The outer half of a toy robot's left foot covers two wheels and a motor and hangs from the shin. Datum: the ankle axis, 39 mm above the floor, at the foot's mid-plane; outward is positive. The shin's 7 mm journal enters from outside, its shoulder 15.2 mm out, and its cheek, 24.4 mm out, hangs 13 mm below the axis. Wheels of 24 mm stand from 1 to 13 mm out, 15 mm behind and 45 mm ahead; their axle heads end at 13.8 mm and could creep outward. The motor's end cap lies 19.5 mm out, 21 mm ahead and 19 mm down, with a boss and shaft at its centre. The motor sits in the lid of a gear case, which hangs on pegs in the foot's other half and must be kept on them. The lid faces this half 5.5 mm inward and has two 2.4 mm holes for pins: one 26 mm ahead and 30.2 mm down, one 6.5 mm behind and 12.5 mm down. A link 4 mm thick with a 4.8 mm eye, centred 2 mm inward, pulls with 171 N from 24 mm above and 13 mm behind. The robot must not tip over its toes or heels. Make 150,000 a year.

Everything inside is held by closing the foot, so this half is an ABS shell full of stops, moulded in one shot with 1.5 mm limb walls. Posts end 0.3 mm from the axle heads, so a loosened axle can't creep out. Two more stand 0.5 mm off the motor's end cap, to either side of its boss and shaft. Two 2 mm pins enter the holes in the gear case's lid and locate it; their 3.2 mm shoulders end 0.1 mm off the lid and keep the case on its pegs.

The sole lies 1.8 mm above the floor, with openings 20.4 mm long for the wheels; toe and heel touch down early in a tilt and lengthen the base. The top narrows to a tower, 15 mm to this side, with a 7.2 mm bore for the journal. A horn rises from it into the shin and carries the link on a spigot that passes through the eye into the other half. The side is recessed to 23.7 mm, which leaves 0.7 mm for the shin's cheek. The tower's root is rounded to 0.8 mm, because the ankle's load bends it there.

CAD program (build123d, mm):

```python
"""Left foot outer.

The origin lies on the floor in the foot's mid-plane, 16 mm ahead of the ankle axis and 39 mm below it. X runs to the rear, Y up and Z outward.
"""

import cmath
import math
from functools import cache
from build123d import *

def paired(half):
    """A whole outline from its right half."""
    return half + [(-p[0], *p[1:]) for p in half[::-1] if p[0]]


WALL, LIMB_WALL = 1.8, 1.5  # the second for the curved shells of legs and forearms
DRAFT = 1.5
BOSS_DRAFT = 0.6
CORNER = 0.8
SKIRT = 14  # how far the forms run on under the parting
PLAY = 0.2  # on the diameter of every moulded pivot
LEAD_IN = 0.4  # chamfer on spigots, journals, sockets and eyes
SEAM_RIB, SEAM_RIB_DEEP, SEAM_TAB, SEAM_PLAY, SEAM_STAGGER = 1.1, 2.2, 1.8, 0.12, 2.5  # ribs that interlock the walls along a seam
GLUE = 0.1  # round a glued peg
PEG = 3
PILOT = 2.1
CLEAR = 2.9
BOSS = 5.6
SPIGOT = 4.6
WELL = 5.4
TUBE = 8.2
SOCKET = 1.2  # depth to which a boss enters the tube that it is screwed to
FLOOR = 1.6  # under a screw's head
LEG_LINK_THICK = 4
LINK_ROOM = LEG_LINK_THICK + 0.4
OUTER, INNER = "outer", "inner"
FRONT = "front"
LEG_X = 40
LINK_X = 38
ANKLE = (16, 39)
CROSS_FOOT = (29, 63)
PIVOT = 7
ANKLE_CHEEK = 26.4
FOOT_ROWS = [(0, -52.5, 51.5, 30, 23, 12, 16, 10), (6, -54.6, 53.4, 31.4, 24, 13, 17, 11), (12, -56, 54.5, 32, 25, 13, 18, 12), (20, -56, 53.5, 30.6, 24, 13, 17, 12), (28, -54, 48, 28.2, 22, 10, 15, 10),
             (36, -49.5, 41, 25, 19, 7, 12, 7), (42, -43, 38, 21.5, 15, 6, 10, 6), (48, -32, 36, 15.5, 10, 5, 7, 5)]
SOLE, TOE = 1.8, -54  # toe and heel touch down before the robot can tip
FOOT_SIDE = [(TOE, SOLE), (60, SOLE), (60, 38), (39, 36.5), (30, 33), (4, 33), (-8, 36.5), (-21, 40), (-21.8, 46.5), (TOE, 45)]
INSTEP = [(-47.5, 37), (-24, 37), (-23, 48), (-38, 47, 8)]
FOOT_FLANK = [(-27, 22), (-13, 11), (32, 11), (19, 21), (3, 22), (-6, 31), (-20, 35)]
HEEL_PLATE = [(40, 14), (55.6, 14), (55, 21, 4), (46, 33), (38, 33)]
HEEL_ARCH, TOE_ARCH = paired([(24, -2), (23, 19, 12), (11, 31, 12)]), paired([(24.5, 12.5), (22, 24, 10), (11, 33, 10)])  # seen from the rear and the front
TOWER, TOWER_HALF = [(-6, 25), (36.4, 25), (36.4, 46.6, 2), (2, 46.6, 6)], 15
HORN, HORN_HALF = [(17, 40), (36.2, 40), (33.4, 67.8, 4.6), (24.4, 67.8, 4.6)], 9.8  # it stands up in the shin and carries the shin link
FOOT_SEAM = [((5, 10), -90), ((-33, 35), 90)]
CHEEK_ROOM = [(-12, 50), (-12, 38.5), (1, 30.5), (6.5, 23.5, 6), (25.5, 23.5, 6), (31, 30.5), (43, 37.5), (43, 50)]
FOOT_SCREWS = [(-46.5, 19), (47.5, 14)]
TOE_PEGS = (8.5, 19)
WHEEL = 24
WHEEL_WIDE = 12
WHEEL_AT = 1
DRIVE_AXLE, IDLE_AXLE = (31, WHEEL / 2), (-29, WHEEL / 2)
AXLE_HEAD_HIGH = 0.8
MODULE = 0.5
PINION_TEETH = 10
GEAR_TEETH = 30
CENTRES = MODULE * (PINION_TEETH + GEAR_TEETH) / 2 + 0.05
TRAIN_WAYS = (140, 195, 150, 185)  # from the axle to each next spindle, and last to the motor
CASE_LID = -7.3
CASE_DEEP = 14
CASE_SIDE = [(-35, 6, 4), (21, 6), (24.5, 2, 4), (41, 2, 8), (41, 20, 8), (24, 31, 6), (-25, 31, 6), (-35, 17, 5)]
CASE_MOUNTS, CASE_PINS, CASE_PIN, CASE_RIBS = [(-19, 12), (12, 12)], [(-10, 8.8), (22.5, 26.5)], 2, (-14, 16)
MOTOR_BODY = 25
MOTOR_STOPS, MOTOR_FLOAT = [(-5.6, -5.2), (5.6, -5.2)], 0.5  # on the end cap, clear of the rear boss and of the shaft's end


def moved_in(points, by):
    """The corners of an anticlockwise polygon whose sides are each moved inward by their own distance."""
    lines = []
    for a, b, d in zip(points, points[1:] + points[:1], by):
        way = (b - a) / abs(b - a)
        lines.append((a + 1j * way * d, way))
    return [p + u * ((q - p) * v.conjugate()).imag / (u * v.conjugate()).imag for (p, u), (q, v) in zip(lines[-1:] + lines, lines)]


def rim(outline, less, z):
    """A closed wire at height z, less inside an outline of (x, y) or (x, y, corner radius)."""
    points = [complex(*p[:2]) for p in outline]
    if sum((a.conjugate() * b).imag for a, b in zip(points, points[1:] + points[:1])) < 0:
        return rim(outline[::-1], less, z)
    points, corners, edges = moved_in(points, [less] * len(points)), [], []
    at = lambda p: (p.real, p.imag, z)
    for k, (p, given) in enumerate(zip(points, outline)):
        come, go = p - points[k - 1], points[(k + 1) % len(points)] - p
        turn = cmath.phase(go / come)
        radius = max(given[2] - less * math.copysign(1, turn), 0.3) if len(given) > 2 else 0
        back = min(radius * math.tan(abs(turn) / 2), 0.48 * abs(come), 0.48 * abs(go))
        a, b = p - come / abs(come) * back, p + go / abs(go) * back
        corners.append((a, (a + b) / 2 + (p - (a + b) / 2) * math.cos(turn / 2) / (1 + math.cos(turn / 2)), b))
    for (a, middle, b), following in zip(corners, corners[1:] + corners[:1]):
        if a != b:
            edges.append(Edge.make_three_point_arc(at(a), at(middle), at(b)))
        edges.append(Edge.make_line(at(b), at(following[0])))
    return Wire(edges)


def slab(outline, top=70, base=2 - SKIRT, less=0, draft=DRAFT, at=0, bevel=(0, 0)):
    """A drafted prism that has its outline at height at. A negative draft widens it upward; bevel is (inward, down)."""
    lean = lambda z: less + (z - at) * math.tan(math.radians(draft))
    levels = [(lean(base), base), (lean(top - bevel[1]), top - bevel[1])] + [(lean(top) + bevel[0], top)] * (bevel[1] > 0)
    return Solid.make_loft([rim(outline, d, z) for d, z in levels], ruled=True)


def pocket(outline, top, base=2 - SKIRT, less=0, draft=DRAFT, at=0):
    """A slab of the mould's steel with round corners and a round edge at its narrow end, so that it leaves no notch."""
    with BuildPart() as steel:
        add(slab([(*p[:2], max([*p[2:], less + CORNER + 0.6])) for p in outline], top, base, less, draft, at))
        fillet(steel.faces().sort_by(Axis.Z)[-1 if draft > 0 else 0].edges(), CORNER)
    return steel.part


def within(edges, **ranges):
    """The edges whose middles lie within ranges of X, Y and Z."""
    return [e for e in edges if all(low < getattr(e @ 0.5, axis) < high for axis, (low, high) in ranges.items())]


def close_to(value, by=0.3):
    """The range about a value."""
    return value - by, value + by


def over(value):
    """The range above a value."""
    return value, math.inf


def oblong(x0, x1, y0, y1, radius=0):
    return [(x, y, radius) if radius else (x, y) for x, y in ((x0, y0), (x1, y0), (x1, y1), (x0, y1))]


def post(place, d, start, end, draft=BOSS_DRAFT):
    """A round post or hole along Z, d across at start, that narrows toward end. A negative draft widens it."""
    plane = Plane((*place, start), x_dir=(1, 0, 0), z_dir=(0, 0, end - start))
    high = abs(end - start)
    return Solid.make_cone(d / 2, d / 2 - high * math.tan(math.radians(draft)), high, plane) if draft else Solid.make_cylinder(d / 2, high, plane)


def revolved(profile, place=(0, 0)):
    """A body of revolution about Z, from (radius, z)."""
    points = [(0, 0, profile[0][1]), *((r, 0, z) for r, z in profile), (0, 0, profile[-1][1])]
    return Pos(*place) * Solid.revolve(Face(Wire.make_polygon(points)), 360, Axis.Z)


def peg(place, d, start, end, draft=BOSS_DRAFT):
    """A post with a lead-in at its end."""
    tip = d / 2 - abs(end - start) * math.tan(math.radians(draft))
    return revolved([(d / 2, start), (tip, end - math.copysign(LEAD_IN, end - start)), (tip - LEAD_IN, end)], place)


def funnel(place, d, mouth, way=1, lead=LEAD_IN):
    """The lead-in of a hole that runs from its mouth along way."""
    return post(place, d + 2 * lead + 0.4, mouth - way * 0.2, mouth + way * (lead + 0.2), 45)


def seat(start, way, d, long):
    """A round seat that lies in the parting."""
    return Solid.make_cylinder(d / 2, long, Plane((*start, 0), x_dir=(0, 0, -1), z_dir=(*way, 0)))


def turned(point, centre, angle):
    p = complex(*centre) + (complex(*point) - complex(*centre)) * cmath.rect(1, math.radians(angle))
    return p.real, p.imag


def row_at(rows, y):
    """The row at y, on curves that pass through the given rows and never overshoot them."""
    rates = [[(v - u) / (b[0] - a[0]) for u, v in zip(a, b)] for a, b in zip(rows, rows[1:])]
    slopes = [rates[0], *([2 * p * q / (p + q) if p * q > 0 else 0 for p, q in zip(a, b)] for a, b in zip(rates, rates[1:])), rates[-1]]
    k = sum(r[0] <= y for r in rows[1:-1])
    h = rows[k + 1][0] - rows[k][0]
    t = (y - rows[k][0]) / h
    return [(1 + 2 * t) * (1 - t) ** 2 * a + t * (1 - t) ** 2 * h * p + t * t * (3 - 2 * t) * b + t * t * (t - 1) * h * q for a, b, p, q in zip(rows[k], rows[k + 1], slopes[k], slopes[k + 1])]


def facets(rows, y, draft):
    """The six corners of a half section: foot, flank, chamfer, crown, chamfer, flank, foot."""
    before, (_, x0, x1, high, c0, c1, e0, e1), after = (row_at(rows, y + d) for d in (-1, 0, 1))
    lean0, lean1 = (math.tan(math.radians(draft)) * math.hypot(1, (after[i] - before[i]) / 2) for i in (1, 2))
    return [complex(x1 + lean1 * SKIRT, -SKIRT), complex(x1 - lean1 * (high - e1), high - e1), complex(x1 - lean1 * (high - e1) - c1, high),
            complex(x0 + lean0 * (high - e0) + c0, high), complex(x0 + lean0 * (high - e0), high - e0), complex(x0 - lean0 * SKIRT, -SKIRT)]


def hull(rows, less=0, crisp=(3, 3, 3), draft=3):
    """A smooth half body along Y, less inside the rows (y, x0, x1, height, chamfers along x at x0 and x1, chamfers down at x0 and x1).
    crisp: how flat its flanks, chamfers and crown are, from 1 (round) up."""
    low, high, net = rows[0][0], rows[-1][0], []
    count = round((high - low) / 2)
    for y in (low + (high - low) * k / count for k in range(count + 1)):
        before, shape, after = (facets(rows, y + d, draft) for d in (-2, 0, 2))
        drifts = [(after[n] + after[n + 1] - before[n] - before[n + 1]) / 8 * abs(shape[n + 1] - shape[n]) / (shape[n + 1] - shape[n]) for n in range(5)]
        corners = moved_in(shape, [less * math.hypot(1, drift.imag) for drift in drifts] + [0])
        under = lambda foot, knee: knee + (foot - knee) * min(2 * max(knee.imag, 0.5) / (knee.imag + SKIRT), 0.9)
        corners, line = [under(corners[0], corners[1]), *corners[1:5], under(corners[5], corners[4]), corners[5]], [corners[0]]
        for a, b, n in zip(corners, corners[1:], (*crisp, *crisp[1::-1], 1)):
            line += [a + (b - a) * m / n for m in range(n)]
        line.append(corners[-1])
        for _ in range(2):  # round the corners off
            line = [line[0], *(a + (b - a) * t for a, b in zip(line, line[1:]) for t in (0.25, 0.75)), line[-1]]
        net.append([(p.real, y, p.imag) for p in line])
    skin = Face.make_surface_from_array_of_points(net, 0.15, min_deg=3)
    ends, feet = skin.edges().sort_by(Axis.Y)[::3], skin.edges().sort_by(Axis.Y)[1:3]
    bases = [Edge.make_line(end @ 0, end @ 1) for end in ends]
    return Solid(Shell([skin, *(Face(Wire(edges)) for edges in (*zip(ends, bases), [*feet, *bases]))])).fix()


def below(level=0):
    """All that lies under a flat parting."""
    return Solid.make_box(600, 800, 80, Plane((-300, -300, level - 80)))


def roof(form, place):
    """The height of a form's upper face."""
    return max(p.Z for p, _ in form.find_intersection_points(Axis((*place, -50), (0, 0, 1))))


def panels(skin, outlines, at=15, base=1):
    """What stands of a skin within outlines."""
    return [s for o in outlines for s in (skin & slab(o, at + 28, base, at=at, draft=2)).solids()]


def end_panel(skin, outline, way):
    """What stands of a limb's skin within an outline that is seen from its rear (way 1) or its front (-1)."""
    return (skin & Rot(0, 90 * way, 0) * slab(outline, 70, 5, draft=0)).solids()


def seam_ribs(room, spots, half):
    """Ribs on the wall whose ends stand past the parting, just inside the other half's wall.
    Those of the two halves lie side by side, so that neither wall can slip past the other."""
    ribs = []
    for start, way in spots:
        ray = Vector(1, 0).rotate(Axis.Z, way)
        start = Vector(*start, 0.2) + ray.cross(Vector(0, 0, SEAM_STAGGER if half in (OUTER, FRONT) else -SEAM_STAGGER))
        hit, normal = min((h for h in room.find_intersection_points(Axis(start, ray)) if (h[0] - start).dot(ray) > 0), key=lambda h: (h[0] - start).length)
        wall = Plane((hit.X, hit.Y, 0), x_dir=(normal.X, normal.Y, 0), z_dir=(0, 0, 1))
        plan = lambda out, less=0: oblong(less - SEAM_RIB_DEEP, out, less - SEAM_RIB / 2, SEAM_RIB / 2 - less)
        ribs += [wall * slab(plan(0.7), 45, 0, draft=-0.5), wall * Solid.make_loft([rim(plan(-SEAM_PLAY - LEAD_IN, 0.04), 0, -SEAM_TAB), rim(plan(-SEAM_PLAY), 0, 0)], ruled=True)]
    return ribs


def boss_posts(place, level=0, gap=0, short=0):
    """A screw boss that ends at level, with the spigot that passes a link of thickness gap and enters the other half."""
    return [post(place, BOSS + (gap > 0), level, 60, -BOSS_DRAFT), peg(place, SPIGOT + 0.06, level + 1, level - gap - SOCKET + short, 0.55)]


def web(place, way, level=0, wide=5, long=9):
    """Ties a boss to the wall next to it, so that no thin blade of steel is left between them."""
    return slab([turned((place[0] + x, place[1] + y), place, way) for x, y in oblong(0.5, long, -wide / 2, wide / 2)], 60, level + 0.6, draft=-BOSS_DRAFT, at=level)


def boss_hole(room, place, level=0, gap=0):
    tip = level - gap - SOCKET
    return post(place, PILOT + 0.1, tip - 1, min(roof(room, place) - 0.6, tip + 21), 0.55)


def well(place, level=0):
    """The recess for a screw's head, in a tube that ends at level."""
    return post(place, WELL, level + SOCKET + FLOOR, 60, -BOSS_DRAFT)


def well_tube(place, level=0):
    return post(place, TUBE, level, 60, -BOSS_DRAFT)


def well_holes(place, level=0):
    return [post(place, SPIGOT + PLAY + 0.1, level - 1, level + SOCKET), funnel(place, SPIGOT + PLAY + 0.1, level), post(place, CLEAR, level, level + SOCKET + FLOOR + 0.5, 0)]


@cache
def moulding(forms, *which):
    """A moulded piece: its outside less its inside."""
    outside, inside = forms(*which)
    with BuildPart() as piece:
        add(outside)
        add(inside, mode=Mode.SUBTRACT)
    return piece.part


def foot_skin(less=0):
    return hull(FOOT_ROWS, less, (1, 1, 3))


@cache
def foot_forms(half):
    link = (LINK_X - LEG_X) * (1 if half == OUTER else -1) + LINK_ROOM / 2
    level = 2 if half == OUTER else -2
    cheek, raised, motor = ANKLE_CHEEK - WALL - 0.9, foot_skin(-0.8), train()[-1]
    with BuildPart() as outside:
        add(foot_skin())
        add([*panels(raised, [FOOT_FLANK], 28), *end_panel(raised & slab(oblong(38, 70, -5, 50), 40), HEEL_ARCH, 1), *end_panel(raised & slab(oblong(-70, -35, -5, 50), 40), TOE_ARCH, -1)])
        add(slab(FOOT_SIDE, 40, draft=1), mode=Mode.INTERSECT)
        add([slab(INSTEP, 10, draft=3, bevel=(1.2, 1.5)), slab(HEEL_PLATE, 19, draft=4, bevel=(4, 8)), slab(TOWER, TOWER_HALF), slab(HORN, HORN_HALF, draft=1, bevel=(0.9, 1.8))])
        fillet(within(outside.edges(), X=(FOOT_SIDE[5][0], FOOT_SIDE[4][0]), Y=close_to(FOOT_SIDE[4][1], 0.5), Z=close_to(TOWER_HALF)), CORNER)  # the tower's root
        add(pocket(CHEEK_ROOM, 40, cheek, draft=-3, at=cheek), mode=Mode.SUBTRACT)
        if half == INNER:
            add([*(well(p, level) for p in FOOT_SCREWS), well(CROSS_FOOT, link)], mode=Mode.SUBTRACT)
    with BuildPart() as room:
        add(foot_skin(LIMB_WALL))
        add(slab(FOOT_SIDE, 40, less=LIMB_WALL, draft=1), mode=Mode.INTERSECT)
        add(slab(CHEEK_ROOM, 40, cheek - WALL, -WALL, -3, cheek), mode=Mode.SUBTRACT)
        fillet(within(room.edges(), Y=close_to(SOLE + LIMB_WALL, 1), Z=over(0)), CORNER)  # along the sole
        fillet(within(room.edges(), Y=(CHEEK_ROOM[3][1] - 3, CHEEK_ROOM[3][1]), Z=over(cheek + 3)), CORNER)  # under the shin's cheek
        fillet(within(room.edges(), X=(FOOT_SIDE[5][0], FOOT_SIDE[3][0] - 4), Y=over(FOOT_SIDE[4][1] - WALL - 0.5), Z=close_to(cheek - WALL, 0.1)), CORNER)
        fillet(within(room.edges(), X=close_to(FOOT_SIDE[8][0] - LIMB_WALL, 0.5), Y=over(FOOT_SIDE[7][1]), Z=over(0)), CORNER)  # behind the instep
        add([pocket(TOWER, TOWER_HALF - WALL, less=WALL), pocket(HORN, HORN_HALF - WALL, less=WALL, draft=1)])
    with BuildPart() as inside:
        add(room.part)
        add(below())
        add([slab(oblong(8, 15.5, 42, 50), 5.5, draft=5), slab(oblong(12, 40, CROSS_FOOT[1] - 6, 75), link + 0.3, draft=5)])  # ways for the wires and the shin link
        add([post(ANKLE, PIVOT + 3, TOWER_HALF - 3.6, 40, -BOSS_DRAFT), web(ANKLE, 90, TOWER_HALF - 4, 7), *seam_ribs(room.part, FOOT_SEAM, half)], mode=Mode.SUBTRACT)
        if half == OUTER:
            add([slab(oblong(y - 10.2, y + 10.2, -2, 6), WHEEL_AT + WHEEL_WIDE + 0.8, draft=3) for y, _ in (DRIVE_AXLE, IDLE_AXLE)])
            add([*(s for p in FOOT_SCREWS for s in (*boss_posts(p, level), web(p, 180 * (p[0] < 0), level, 4.6))), *boss_posts(CROSS_FOOT, link, LINK_ROOM), post(CROSS_FOOT, TUBE, link + 0.3, 20, -BOSS_DRAFT)], mode=Mode.SUBTRACT)
            add([post(p, 4, WHEEL_AT + WHEEL_WIDE + AXLE_HEAD_HIGH + 0.3, 40, -BOSS_DRAFT) for p in (DRIVE_AXLE, IDLE_AXLE)], mode=Mode.SUBTRACT)  # stops for the axles' heads
            add([post((motor[0] + y, motor[1] + z), 3, CASE_LID + WALL + MOTOR_BODY + MOTOR_FLOAT, 40, -BOSS_DRAFT) for y, z in MOTOR_STOPS], mode=Mode.SUBTRACT)  # keep the motor in its cradle
            add([s for p in CASE_PINS for s in (post(p, 3.2, CASE_LID + WALL + 0.1, 40, -0.5), peg(p, CASE_PIN, CASE_LID + WALL + 0.5, CASE_LID + 0.1))], mode=Mode.SUBTRACT)  # locate the gear case, and hold it on its pegs
            add([*(boss_hole(room.part, p, level) for p in FOOT_SCREWS), boss_hole(room.part, CROSS_FOOT, link, LINK_ROOM)])
        else:
            add(slab(oblong(22, 39.8, -2, 6), CASE_DEEP - CASE_LID + 0.4, draft=3, at=CASE_DEEP - CASE_LID))  # the gear case's belly closes this
            add([slab(oblong(y - 0.6, y + 0.6, CASE_SIDE[5][1] + 0.1, 37), 40, -CASE_LID - 1, draft=-0.5, at=-CASE_LID) for y in CASE_RIBS], mode=Mode.SUBTRACT)  # these bear the wheels' load from the top of the case
            add([*(s for p in FOOT_SCREWS for s in (well_tube(p, level), web(p, 180 * (p[0] < 0), 0, 7))), well_tube(CROSS_FOOT, link)], mode=Mode.SUBTRACT)
            add([post(p, 6.8, CASE_DEEP - CASE_LID + 0.05, 40, -BOSS_DRAFT) for p in CASE_MOUNTS], mode=Mode.SUBTRACT)
            add([*(s for p in FOOT_SCREWS for s in well_holes(p, level)), *well_holes(CROSS_FOOT, link), *(post(p, 4 + PLAY, CASE_DEEP - CASE_LID - 1, roof(room.part, p) - 0.5) for p in CASE_MOUNTS)])
        add([post(ANKLE, PIVOT + PLAY, TOWER_HALF + 1, 0, -BOSS_DRAFT), *(seat((TOE - 2, z), (1, 0), PEG + GLUE, 5) for z in TOE_PEGS)])
    return outside.part, inside.part


def train():
    """The centres of the drive axle, the three spindles and the motor."""
    centres = [DRIVE_AXLE]
    for way in TRAIN_WAYS:
        centres.append(turned((centres[-1][0] + CENTRES, centres[-1][1]), centres[-1], way))
    return centres


result = moulding(foot_forms, OUTER)
```
